- Takes the first touch when a small indoor drone meets a wall or door frame. One sits on each side.
- 10,000 a year.
- Datum: centre of the craft, x outward, y to the tail, z up from the ground, mm.
- It lies against two round duct walls of 34.4 radius, centred at (38.2, ±38.2). Between them is a hollow waist wall of 28 radius, centred at (87.8, 0).
- The ducts' lips overhang it. Their underside is at z 14.8 at the lowest, and they reach 41.5 from the duct's axis at the corners and 38.2 at the side. The bumper must stand out beyond them.
- Room in height: z 8.5 to 14.8, but right against the ducts' walls at the corners only to 13.3, where the lip begins to curve outward.
- The craft may be 180 wide at most.
- Worst knock: 25 N on a corner.

A soft, light strip of constant thickness asks for sheet foam cut on a steel-rule die. I use 5 mm EVA, which fits under the lips, squeezed a little at its upper inner edge at the corners, and needs no moulding.

The inner edge follows both ducts with a 34.5 mm radius and the waist with 27.9 mm. That leaves 0.1 mm for double-sided tape.

The width goes where the knocks come. At the corners the foam is about 11 mm wide and stands some 4 mm beyond the lip. At the side it is 6 mm wide and stands out over 2 mm. At the waist, which lies well inside the outline, it narrows to under 3 mm. Over both bumpers the craft is 158 mm wide.

The outline is the same towards nose and tail, so one shape turned half round fits the other side, and one die makes both.

The model, in build123d:

```python
"""Bumper. Its underside is at z 0 here, and at z 9.2 on the craft."""

import math
from build123d import *

WHEELBASE = 108
ARM = round(WHEELBASE / 2 / math.sqrt(2), 1)
DUCT_R = 34.4
WAIST_X = 59.8
WAIST_R = 28
WAIST_HALF = 13
BUMPER_T = 5
BUMPER_EDGE = [(60.5, 0, 11), (78.6, 27.5, 32), (79, 47, 60), (72.6, 72.6, 17), (47, 79, 60), (29, 78.4, 15), (19.5, 70.5, 1.5)]


def rounded(corners):
    """A face through corners (x, y, radius)."""
    arcs = []
    for a, b, c in zip(corners[-1:] + corners[:-1], corners, corners[1:] + corners[:1]):
        p, r = Vector(b[:2]), b[2] if len(b) > 2 else 0
        u, v = (Vector(a[:2]) - p).normalized(), (Vector(c[:2]) - p).normalized()
        half = math.acos(u.dot(v)) / 2
        arcs.append((p + u * (r / math.tan(half)), p + (u + v).normalized() * (r / math.sin(half) - r), p + v * (r / math.tan(half))))
    edges = []
    for arc, after in zip(arcs, arcs[1:] + arcs[:1]):
        if (arc[0] - arc[2]).length > 1e-6:
            edges.append(Edge.make_three_point_arc(*arc))
        if (after[0] - arc[2]).length > 1e-6:
            edges.append(Edge.make_line(arc[2], after[0]))
    face = Face(Wire(edges))
    return face if face.normal_at().Z > 0 else -face


def strip(x0, x1, y0, y1):
    return [(x0, y0), (x1, y0), (x1, y1), (x0, y1)]


def bumper_face():
    with BuildSketch() as face:
        edge = BUMPER_EDGE + [(24, 62)]
        add(rounded([(x, -y, *r) for x, y, *r in edge[:0:-1]] + edge + [(52, 0)]))
        with Locations([(ARM, ARM), (ARM, -ARM)]):
            Circle(DUCT_R + 0.1, mode=Mode.SUBTRACT)
        add(rounded(strip(0, 70, -WAIST_HALF - 2, WAIST_HALF + 2)) - Pos(WAIST_X + WAIST_R, 0) * Face(Wire.make_circle(WAIST_R - 0.1)), mode=Mode.SUBTRACT)
    return face.sketch


with BuildPart() as bumper:
    extrude(bumper_face(), amount=BUMPER_T, dir=(0, 0, 1))

result = bumper.part
```
